In a laboratory shaker, this part turns on a fixed stud and draws two slides together to open a sprung plate latch. Heights are from the chassis top.

- Stud: shoulder 5.5 mm across, 4.2 mm high, under an 8.5 mm head.
- Drive: pinion with 14 teeth, module 0.5, 20°, shift +0.3, 18.5 mm from the stud, 0.2 to 3.4 mm high.
- Each slide has a roller, 5 mm across, reaching 3.2 mm high. The rollers stand opposite each other, on a line through the stud.
- Move both from radius 10.8 to 6.1 mm and back. The first 2.5 mm is free; after that the springs pull outward with up to 120 N on one roller and 60 N on the other.
- The springs must not turn it back from either end position.
- A rotor passes 16 mm from the stud's axis, above 3.5 mm.
- Greased, dry indoor air; 1,000 a year.

One disc can be both gear and cam. The centre distance and pinion ask for 60 teeth, with a shift of -0.3 to match. The tip radius is 15.35 mm, inside the rotor's limit.

Two spiral tracks, half a turn apart, move both rollers together. I use 150° of rotation. At 180° one track's inner end would lie only 4.7 mm from the other's outer end, and the 5.1 mm wide tracks would merge; at 150° a 1.2 mm wall remains.

The tracks are steep for the free travel, 2.5 mm in 30°, then flat: 2.2 mm in 107°. The flat stretch is drawn as one circular arc, so its slope averages 1.18 mm per radian but reaches 1.38 midway. Under 180 N that needs up to 180 x 1.38 = 248 N mm before friction. A dwell of 6° or 7° at each end has constant radius, so the springs cannot turn the cam.

The disc is 4 mm thick and the tracks 3.3 mm deep, open downward so that the closed roof keeps the grease in. Teeth are hobbed and tracks milled; nitriding hardens both against wear.

CAD program (CadQuery, mm):

```python
"""Cam."""

import cadquery as cq
from math import acos, cos, degrees, radians, sin, tan

CAM_T = 4
CAM_SHUT = 10.8
CAM_OPEN = 6.1
CAM_TURN = 150
TRACK_H = 3.3
CAM_TRACK = [(CAM_SHUT, 0), (CAM_SHUT, 6), (8.3, 36), (CAM_OPEN, CAM_TURN - 7), (CAM_OPEN, CAM_TURN)]
ROLLER_D = 5
STUD = (4, 6, 5.5, 4.2, 8.5, 2.4)  # DIN 923 M4 x 4: thread, shoulder and head, each across and long
STUD_D = STUD[2]
MODULE = 0.5
CAM_TEETH = 60
SHIFT = 0.3
BACKLASH = 0.05


def polar(r, angle):
    return r * cos(radians(angle)), r * sin(radians(angle))


def gear_outline(teeth, shift):
    """Involute teeth of 20 degrees, one of them on +x; each flank is an arc."""
    pitch = MODULE * teeth / 2
    base, root, tip = pitch * cos(radians(20)), pitch + MODULE * (shift - 1.25), pitch + MODULE * (shift + 1)
    middle, floor = (root + tip) / 2, root + 0.02

    def flank(r, side, tooth):
        pressure = acos(min(1, base / r))
        half = degrees((MODULE * (radians(90) + 2 * shift * tan(radians(20))) - BACKLASH) / (2 * pitch) + 0.0149 - tan(pressure) + pressure)
        return polar(r, tooth * 360 / teeth + side * half)

    gear = cq.Workplane("XY").moveTo(*flank(floor, -1, 0))
    for i in range(teeth):
        gear = (
            gear.threePointArc(flank(middle, -1, i), flank(tip, -1, i))
            .lineTo(*flank(tip, 1, i))
            .threePointArc(flank(middle, 1, i), flank(floor, 1, i))
            .threePointArc(polar(floor, (i + 0.5) * 360 / teeth), flank(floor, -1, i + 1))
        )
    return gear.close()


def slot_arc(points, width):
    """A round-ended slot along the arc through three points."""
    points = [cq.Vector(*p) for p in points]
    centre = cq.Edge.makeThreePointArc(*points).arcCenter()
    outer = [p + (p - centre).normalized() * (width / 2) for p in points]
    inner = [p - (p - centre).normalized() * (width / 2) for p in points]
    return (
        cq.Workplane("XY")
        .moveTo(outer[0].x, outer[0].y)
        .threePointArc(outer[1], outer[2])
        .tangentArcPoint(inner[2], relative=False)
        .threePointArc(inner[1], inner[0])
        .tangentArcPoint(outer[0], relative=False)
        .close()
    )


cam = (
    gear_outline(CAM_TEETH, -SHIFT)
    .extrude(CAM_T)
    .faces(">Z")
    .workplane(origin=(0, 0, 0))
    .hole(STUD_D + 0.03)
)

# the tracks open downward, and so keep their rollers and grease
for start in (0, 180):
    for (r0, a0), (r1, a1) in zip(CAM_TRACK, CAM_TRACK[1:]):
        track = [polar(r0 + (r1 - r0) * k, start - a0 - (a1 - a0) * k) for k in (0, 0.5, 1)]
        cam = cam.cut(slot_arc(track, ROLLER_D + 0.1).extrude(TRACK_H))

result = cam
```
